Pupils build their own equipment on top of a small tracked robot, and this part is what they build on. The datum is midway between the two rear bolts; x is right, y forward.

- It rests on two ledges, flat from x = ±51 to ±66 and from y = −13.5 to 157.5. M4 bolts pass through them at x = ±57, y = 0 and 136.5.
- The ledges leave room for M3 nuts at x/y = ±51/9.5, ±51/26.5, ±56/34.5, ±55/103.5, ±50/111.5 and ±50/129.5.
- A standard servo drops in at y = 61: case up to 41 x 20.5 mm, screws at 48 x 10 mm.
- Boards and brackets of many patterns go on with M3 screws.
- Load: 20 N anywhere, with under 0.5 mm of sag.
- Overall size: at least 110 x 145 mm. 2,000 a year, indoors.

Many holes in a flat plate cost little on a laser and would make a press tool dear at 2,000 a year. So the deck is a flat blank of 5052-H32, 125 x 166 mm. At that width its edges stay on the flat of the ledges.

Between the ledges, 102 mm is unsupported. If 100 mm of the plate's length shares a 20 N load, 2 mm sheet sags 20 x 102³ / (48 x 70,000 x 66.7) = 0.1 mm. Sheet of 1 mm would sag eight times as far, beyond the limit.

The servo's opening is 41.5 x 22 mm. Its screw places are 4 mm slots that run out from the opening, so they allow for small differences between servos.

Forty-eight 3.2 mm holes and two slots of 39 x 3.2 mm take M3 screws. The outermost holes lie where the ledges leave room for a nut. The four bolt holes are 4.5 mm, to allow for error in the bent ledges.

The part in CadQuery (millimetres):

```python
"""Deck. The origin lies 117.5 mm ahead of the point midway between the two rear bolts."""

import cadquery as cq

SHEET = 2
M4 = 4
M4_CLEAR = 4.5
MOUNT_HOLE = 3.2  # holes and slots for what the user adds
LEDGE_REAR = -131
SIDES = {"right": 1, "left": -1}
DECK_W, DECK_FRONT = 125, 35
DECK_BOLT_X, DECK_BOLT_Y = 57, (-117.5, 19)
SERVO_Y, SERVO_OPENING, SERVO_SCREWS = -56.5, (41.5, 22), (48, 10)  # standard servo: case up to 41 x 20.5, screws at 48 x 10
DECK_SLOT_AT, DECK_SLOT_L = (23.5, 29), 39
DECK_HOLE_PAIRS = [
    (19, -119), (38, -116), (38, -107.5), (51, -108), (32, -95), (38, -90.5), (51, -91), (56, -83), (34, -83), (34, -75.5), (18.5, -76),
    (37, -49), (38, -28), (55, -14), (33, -13.5), (50, -6), (37, -6.5), (32, -0.5), (36, 10.5), (32, 17.5),
]
DECK_HOLES = [(-18, -27), (31, -25), (43, -25), (-16, 17), (-11, 20), (42, 19), (38, 23), (50, 12)]
DECK_BOLTS = [(side * DECK_BOLT_X, y) for side in SIDES.values() for y in DECK_BOLT_Y]

servo_opening = (
    cq.Workplane("XY")
    .center(0, SERVO_Y)
    .rect(*SERVO_OPENING)
    .extrude(SHEET)
    .edges("|Z")
    .fillet(1)
)

deck = (
    cq.Workplane("XY")
    .center(0, (LEDGE_REAR + DECK_FRONT) / 2)
    .rect(DECK_W, DECK_FRONT - LEDGE_REAR)
    .extrude(SHEET)
    .edges("|Z")
    .fillet(1.5)
    .faces(">Z")
    .workplane(origin=(0, 0, SHEET))
    .pushPoints(DECK_BOLTS)
    .hole(M4_CLEAR)
    .pushPoints([(side * x, y) for x, y in DECK_HOLE_PAIRS for side in SIDES.values()] + DECK_HOLES)
    .hole(MOUNT_HOLE)
    .pushPoints([(0, SERVO_Y + side * SERVO_SCREWS[1] / 2) for side in SIDES.values()])
    .slot2D(SERVO_SCREWS[0] + M4, M4)
    .cutBlind(-SHEET)
    .pushPoints([(side * DECK_SLOT_AT[0], DECK_SLOT_AT[1]) for side in SIDES.values()])
    .slot2D(DECK_SLOT_L, MOUNT_HOLE)
    .cutBlind(-SHEET)
    .cut(servo_opening)
)

result = deck
```
